Sixteen of these, glued into a ring, make the wall of an open wooden planter that is 184 mm high and 200 mm across its level rim. Heights below are from the ground, radii from the upright axis.

- Floor: its 6 mm thick tongue has its underside 24 mm up and an edge radius of 70.7 mm, with its upper and lower edges bevelled 2 mm. Below it, a body of 64.1 mm radius reaches down to 15 mm. Leave about 1.5 mm round both for swelling.
- Two round steel bands, 12.7 mm wide, are centred 143 and 18.5 mm up. Their inner radii there are 94.2 and 76.8 mm, and they lean outward by 8 degrees. Screws of 3 mm enter the wall 7.2 mm deep at those heights.

The rim may be pulled outward with 150 N at one stave. The planter stands outdoors on flat ground, and water from under the floor must get out past the foot. The shop has a router but no taper saw. Quantity: 320,000 a year.

At 320,000 a year, one shape has to serve all round the ring. Cedar is light and weathers well, and its grain runs upright to take bending from the rim pull. The room round the floor's body allows a wall of 10.5 mm, which leaves over 3 mm beyond the screw tips.

The strip is moulded with an 82 mm outside radius. That lies between the two bands' radii, so both seat within 0.3 mm. A flat back would leave the upper band 1.8 mm off its middle.

Sixteen staves need edges bevelled 11.25 degrees each, pointing at the axis. A router cuts one edge and half of the floor groove in each of two clampings. The groove is 6.35 mm wide, a stock cutter's size, and leaves about 5.5 mm of wall behind it.

The top is cut level, but the foot is square to the stave. It stands on its outer edge, with the inner edge 1.5 mm up, and leaves a 0.2 mm gap for water under each seam.

The part in CadQuery (millimetres):

```python
"""Stave."""

from math import cos, radians, tan
import cadquery as cq

RIM_D = 200
HEIGHT = 184
LEAN = 8  # of the wall, from upright
WALL = 10.5
STAVES = 16
MOULD_R = 82  # one moulded curve for the whole back, on which both hoops seat
CROZE_W = 6.35  # the round-bottomed groove that carries the floor, a stock cutter wide
CROZE_DEPTH = 5.5  # from the lip of its ledge
FLOOR_Z = 15  # raised, so that the ground can't block the drain
FLOOR_T = 15  # puts the croze 4 mm clear of the lower screws
TONGUE_T = 6
PITCH = 360 / STAVES
SLOPE = tan(radians(LEAN))
FOOT_R = RIM_D / 2 - HEIGHT * SLOPE
HOLLOW_R = FOOT_R - WALL / cos(radians(LEAN))  # inside of the wall, at the ground
CROZE_Z = FLOOR_Z + FLOOR_T - TONGUE_T
CROZE_R = HOLLOW_R + CROZE_Z * SLOPE + CROZE_DEPTH

# The moulded round and hollow, leaning with the wall. The foot is sawn square: it stands on its outer edge,
# with the end grain off the ground and a gap of 0.2 under each seam that lets the water out
stave = (
    cq.Workplane("XY", origin=(FOOT_R, 0, 0))
    .transformed(rotate=(0, LEAN, 0))
    .center(-MOULD_R, 0)
    .circle(MOULD_R)
    .circle(MOULD_R - WALL)
    .extrude(2 * HEIGHT)
)

# A level rim, glue edges that point at the axis, and the croze; sanding eases the rim
wedge = (
    cq.Workplane("XZ")
    .moveTo(0, 0)
    .lineTo(RIM_D / 2, 0)
    .lineTo(RIM_D / 2, HEIGHT)
    .lineTo(0, HEIGHT)
    .lineTo(0, CROZE_Z + CROZE_W)
    .lineTo(CROZE_R - CROZE_W / 2, CROZE_Z + CROZE_W)
    .threePointArc((CROZE_R, CROZE_Z + CROZE_W / 2), (CROZE_R - CROZE_W / 2, CROZE_Z))
    .lineTo(0, CROZE_Z)
    .close()
    .revolve(PITCH, (0, 0, 0), (0, 1, 0))
    .rotate((0, 0, 0), (0, 0, 1), -PITCH / 2)
)

result = stave.intersect(wedge)
```
